Status lights of a small motor controller sit on a board deep under its metal lid. This part brings them to the surface.

Datum: the lid's flat ceiling; u and v from the lid's middle.

- Openings in the lid: six round ones, 3.1 mm at the top, at u = 0.7 to 25.7 in steps of 5, v = 12.2; and a slot 19.6 x 2 mm centred at u = 13, v = 17.6. They widen slightly downwards.
- The lid's outside is a cylinder of 172 mm radius about an axis along u, 2.8 mm above the datum at v = 0. The lights should end flush with it.
- The board with the LEDs lies 9.2 mm below the datum; leave at least 1 mm above it.
- Another board between them ends at v = 9.8.
- A screw boss of 4.4 mm radius stands at u = 29.6, v = 18.5.
- The lid's side wall meets the ceiling at v = 19.1, in a 0.6 mm fillet.
- IP40, no load, 3,000 a year.

Seven separate rods would be slow to fit, so all the lights hang on one plate, moulded in polycarbonate and bonded to the ceiling. The bonded plate also closes the openings, except along the slot's outer side: there its edge ends about 0.03 mm short of the slot's and can't be bonded. The play round the studs, about 0.15 mm a side, still keeps out the 1 mm wire of IP40.

The plate is 26 x 8.5 mm and 1.2 mm thick. Its long edge stops 0.4 mm short of the side wall and lies 0.1 mm onto the fillet, which rises only about 0.02 mm there; the glue takes that up. Its end stops short of the screw boss, and a small round lobe carries the sixth light past it.

Above the plate, short studs fill the openings with a little play and are cut to the lid's curve. Below it, legs of the same outlines run down 6.8 mm and end 1.2 mm above the LED board. They pass the middle board's edge with about 1 mm to spare.

Studs and legs taper away from the plate, by 2° and 1°. The mould parts at the plate's underside and needs no slide, and the gate is in the plate's edge, out of the light's way. Light can leak sideways through the plate; how much is to be tested.

The part in build123d (millimetres):

```python
"""Light guide. z = 0 is the lid's seam, 5 mm below its ceiling; SEAM_Z and GUIDE_FOOT_Z are heights in the whole product."""

from build123d import *

BOX = (64, 42.2)
SEAM_Z = 73.2
DECK_EDGE = 6.5
DECK_CROWN = 7.8
DOT_U, DOT_PITCH, DOT_V, DOT_D = 0.7, 5, 12.2, 3.1
BAR_U, BAR_V, BAR = 13, 17.6, (19.6, 2)
CEILING = 5
GUIDE_PLATE, GUIDE_FOOT_Z = (11.6, 14.45, 26, 8.5, 1.2), 70.2


def level(z):
    return Plane.XY.offset(z)


DOTS = [(DOT_U + k * DOT_PITCH, DOT_V) for k in range(6)]
CROWN_R = ((BOX[1] / 2) ** 2 + (DECK_CROWN - DECK_EDGE) ** 2) / (2 * (DECK_CROWN - DECK_EDGE))


def crown():
    """All that lies under the lid's crowned deck."""
    return Solid.make_cylinder(CROWN_R, 2 * BOX[0], Plane((-BOX[0], 0, DECK_CROWN - CROWN_R), z_dir=(1, 0, 0), x_dir=(0, 0, -1)))


def lamp_outline(grow):
    with BuildSketch() as s:
        with Locations(DOTS):
            Circle(DOT_D / 2 + grow)
        with Locations((BAR_U, BAR_V)):
            SlotOverall(BAR[0] + 2 * grow, BAR[1] + 2 * grow)
    return s.sketch


u, v, long, wide, thick = GUIDE_PLATE
with BuildPart() as p:
    with BuildSketch(level(CEILING - thick)):
        with Locations((u, v)):
            RectangleRounded(long, wide, 0.8)
        with Locations(DOTS[-1]):
            Circle(DOT_D / 2 + 0.4)
    extrude(amount=thick, taper=1)
    extrude(level(CEILING) * lamp_outline(-0.05), DECK_CROWN - CEILING, taper=2)
    extrude(level(CEILING - thick) * lamp_outline(-0.1), GUIDE_FOOT_Z - SEAM_Z - CEILING + thick, taper=1)
    add(crown(), mode=Mode.INTERSECT)

result = p.part
```
